We need hinge barrels for the little oval lid of a singing bird box, preferably one design for all four places. The datum is the hinge's axis and the middle of its length.

A 0.8 mm steel pin runs through. A lid arm 1.5 mm thick sits in the middle. On each side of it comes one barrel that moves with the lid, then one that stays with the fixed grille. The grille's top lies 1.0 mm below the axis and begins 3.9 mm from the middle, beyond a notch. The lid's straight edge lies 1.0 mm from the axis as far as 3.65 mm on each side of the middle, and 1.2 mm from it beyond. A surrounding rim leaves 7.0 mm on each side of the middle.

The lid is opened by a spring of 0.7 N at every song, through 72°. The hinge is in full view, beside gilt parts. Yearly need: 600.

Both neighbours lie 1.0 mm from the axis, so a 2.0 mm barrel touches grille and lid edge alike and can be soldered to either. That lets one part serve all four places. Beside the fixed barrels the lid's edge stands back 0.2 mm, so it doesn't rub on them.

Between the arm's face at 0.75 mm and the rim at 7.0 there is 6.25 mm for two barrels. At 2.9 mm each, with 0.05 between them, they end at 6.6. The outer one then starts at 3.7 and has 2.7 mm of its length on the grille.

The bore is 0.85 mm, which gives the 0.8 pin 0.05 of play. The 0.7 N load is small for such a bearing, so straightness matters more than strength: the bore is drilled with the bar turning, then reamed in a jig after parting. C360 brass turns well and takes the gilding. Both ends have a 0.1 mm chamfer on their outer edge, so no burr there closes the narrow gap. The bore's mouths have none, so the reamer's burr must be taken off them by hand.

The model, in CadQuery:

```python
"""Knuckle. Z is the hinge's axis, and z = 0 is the barrel's end nearer the hinge's middle: 0.75 mm from it for the inner barrels, 3.7 for the outer."""

import cadquery as cq

KNUCKLE_D = 2
KNUCKLE_L = 2.9
LID_PIN = 0.8
LEAD = 0.1  # lead-in at both ends

knuckle = (
    cq.Workplane("XY")
    .circle(KNUCKLE_D / 2)
    .extrude(KNUCKLE_L)
    .edges("%CIRCLE")
    .chamfer(LEAD)
    .faces(">Z")
    .workplane(origin=(0, 0, KNUCKLE_L))
    .hole(LID_PIN + 0.05)
)

result = knuckle
```
